Design the anticlockwise propeller (seen from above) for a 68 g racing quadcopter.

It sits on a motor with a flat seat 8.8 mm across. A 1.5 mm shaft stands 4 mm above the seat, and two M2 threads, 2.1 mm deep, lie 2.5 mm either side of it. The windings begin 0.35 mm below the threads. The shaft is only lightly held in the motor, so fitting must not push it through.

Neighbouring rotors of the same size turn 53 mm away, axis to axis. The frame lies 12.2 mm below the seat. The canopy's roof comes within 25.2 mm of the rotor's axis, 1.6 mm above the seat's level, and its upturned wing tips within 26 mm, up to 3.4 mm above it. Hover takes 0.17 N of thrust, racing at least 0.67 N, and the motor reaches 63,000 rpm unloaded on a full pack (8.4 V). Blades hit grass and gates. Our moulding shop asks for walls of at least 1 mm. Two go on each aircraft, so 10,000 a year.

Blades that strike gates should bend before they break, and 10,000 a year pays for a mould: polycarbonate, injection-moulded, parted along the blade edges.

The diameter is 49.8 mm, which leaves 3.2 mm to the next disc and 1.1 mm to the canopy's wing tips. Four cambered blades flatten from about 31 degrees near the hub to 19 near the tip. They are 1.05 mm thick, just over the house minimum, and thin to 0.25 mm at the trailing edge. That is thick for a blade this small and costs thrust. At 63,000 rpm each pulls about 95 N on its root, or 13 MPa over 7.4 mm².

The hub is 5 mm high, so M2 x 7 screws enter the motor by 2 mm and stay clear of the windings. The screws carry the torque; the bore only centres. It is 1.49 mm over a 2.5 mm length, behind a lead-in, and wider above, so a light push seats it. The hub is solid beside the screw holes. Four pockets of 1.3 mm there would leave walls of only 0.56 mm to the hub's side and 0.75 mm to the screw holes, and less at their mouths, where the shop asks for 1 mm. Solid, the hub is nearly 4 mm thick beside the bore, so it sets the cooling time and may sink a little.

The webs between the bore and the screw holes miss that minimum, with 0.54 mm at the top and 0.3 mm at the lead-in. On this motor shaft and screws stand only 0.75 mm apart, so no hub can have 1 mm there: the shop must agree to these two webs before it cuts the mould, or the lead engineer must choose another motor.

Above the blades the hub's side narrows upward by 0.7 degrees, to leave the upper half of the mould. Under the blades that would catch the lower half by up to 0.05 mm, so there it widens upward instead, by 0.7 degrees from the 9.4 mm at the seat. Between the blades the two meet in a step of about 0.1 mm at most, along the parting line from each leading edge down to the next trailing edge.

The model, in build123d:

```python
"""Propeller CCW."""

from functools import cache
from math import hypot, radians, tan
from build123d import *

M2_CLEAR = 2.2
SHAFT_D = 1.5
HUB_D, HUB_H, PROP_SCREWS = 9.3, 5, 5  # the 5 mm two-screw seat of micro propellers
PROP_HOLE = M2_CLEAR
PROP_BORE, PROP_LEAD_IN, PROP_LAND, PROP_RELIEF = SHAFT_D - 0.01, 0.3, 2.5, 1.6  # a light push fit on the shaft centres it
PARTING = [(3.9, 0.6), (2.9, 4.3), (-2.8, 0.6)]  # on the hub's side, across a blade and up: the next blade's trailing edge, this one's leading and trailing edge
BLADES, BLADE_TURN, BLADE_ROOT = 4, 45, 4.4
BLADE_T = 1.05  # just over the 1 mm that the moulding shop asks for; a propeller specialist's blades are about 0.5
BLADE = [(3.0, 2.4, -2.5, 4.3, 0.7, 1.3), (5.2, 3.2, -2.9, 4.35, 0.65, 1.15), (7.5, 3.45, -3.15, 4.35, 0.65, BLADE_T), (10.5, 3.5, -3.4, 4.35, 0.7, BLADE_T),
         (13.5, 3.6, -3.55, 4.35, 0.95, BLADE_T), (16, 3.6, -3.45, 4.3, 1.3, BLADE_T), (18.2, 3.5, -3.1, 4.25, 1.65, BLADE_T), (20.5, 3.25, -2.25, 4.2, 2.2, BLADE_T),
         (22.5, 2.95, -1.1, 4.15, 2.75, BLADE_T), (23.7, 2.65, -0.25, 4.1, 3.15, BLADE_T), (24.4, 2.25, -0.1, 4.0, 3.25, 0.9), (24.85, 1.45, 0.1, 3.8, 3.35, 0.5)]
BLADE_CAMBER, BLADE_NOSE, BLADE_TAPER, TRAILING_EDGE = 0.04, 0.7, 1.2, 0.25
DRAFT = 0.7
LOW = (Align.CENTER, Align.CENTER, Align.MIN)


def outline(corners):
    """A face through corners (x, y) or (x, y, radius)."""
    with BuildSketch() as sketch:
        Polygon(*[c[:2] for c in corners], align=None)
        for x, y, radius in (c for c in corners if len(c) == 3):
            fillet(sketch.vertices().sort_by_distance((x, y, 0))[0], radius)
    face = sketch.face()
    return face if face.normal_at().Z > 0 else -face


def turned(profile):
    """A solid of revolution about z through (radius, height) corners."""
    with BuildPart() as part:
        revolve(Plane.XZ * outline(profile), Axis.Z)
    return part.part


def blade_point(station, s, rise=0):
    """A point s of the way from trailing to leading edge, so far above the camber line."""
    radius, lead, trail, lead_z, trail_z, _ = station
    z = trail_z + (lead_z - trail_z) * s + 4 * BLADE_CAMBER * (lead - trail) * s * (1 - s)
    return radius, trail + (lead - trail) * s, z + rise


@cache
def blade():
    """One blade along x, for anticlockwise running: a cambered section with a round nose, which tapers to a fine trailing edge."""
    sections = []
    for station in BLADE:
        _, lead, trail, lead_z, trail_z, thickness = station
        width = lead - trail
        half = thickness / 2 * hypot(width, lead_z - trail_z) / width
        nose, tail = min(BLADE_NOSE / width, 0.35), min(BLADE_TAPER / width, 0.45)
        with BuildLine() as section:
            for skin in (1, -1):
                at = lambda s, rise=half, side=skin: blade_point(station, s, side * rise)
                Line(at(0, 0), at(0, TRAILING_EDGE / 2))
                Bezier(at(0, TRAILING_EDGE / 2), at(0.6 * tail), at(tail))
                ThreePointArc(at(tail), at((tail + 1 - nose) / 2), at(1 - nose))
                Bezier(at(1 - nose), at(1 - nose / 8), at(1, 0))
        sections.append(Face(section.wire()))
    with BuildPart() as part:
        loft(sections)
        Hole(BLADE_ROOT)
    return part.part


def hub_foot():
    """The hub below the parting line, where its side widens upward to leave the lower half of the mould."""
    seat = HUB_D / 2 + 0.05
    with BuildPart() as under:
        extrude(Plane.YZ.offset(1) * outline([(PARTING[-1][0], -1), (PARTING[0][0], -1), *PARTING]), amount=HUB_D)
    with BuildPart() as foot:
        with PolarLocations(0, BLADES, BLADE_TURN):
            add(under.part)
        Cone(seat, seat + HUB_H * tan(radians(DRAFT)), HUB_H, align=LOW, mode=Mode.INTERSECT)
    return foot.part


@cache
def hub():
    with BuildPart() as part:
        with BuildSketch():
            Circle(HUB_D / 2 + 0.05)
        extrude(amount=HUB_H, taper=DRAFT)
        fillet(part.edges().sort_by(Axis.Z)[-1], 0.15)
        add(hub_foot())
        flare = HUB_H * tan(radians(DRAFT))
        bore, relief, land = PROP_BORE / 2, PROP_RELIEF / 2, PROP_LEAD_IN + PROP_LAND
        add(turned([(0, 0), (bore + PROP_LEAD_IN, 0), (bore, PROP_LEAD_IN), (bore, land), (relief, land + 0.2), (relief + flare, HUB_H), (0, HUB_H)]), mode=Mode.SUBTRACT)
        with GridLocations(PROP_SCREWS, 0, 2, 1):
            Cone(PROP_HOLE / 2 + flare, PROP_HOLE / 2, HUB_H, align=LOW, mode=Mode.SUBTRACT)
    return part.part


sense = 1

with BuildPart() as prop:
    add(hub())
    with PolarLocations(0, BLADES, BLADE_TURN):
        add(blade())
    if sense < 0:
        mirror(about=Plane.XZ, mode=Mode.REPLACE)

result = prop.part
```
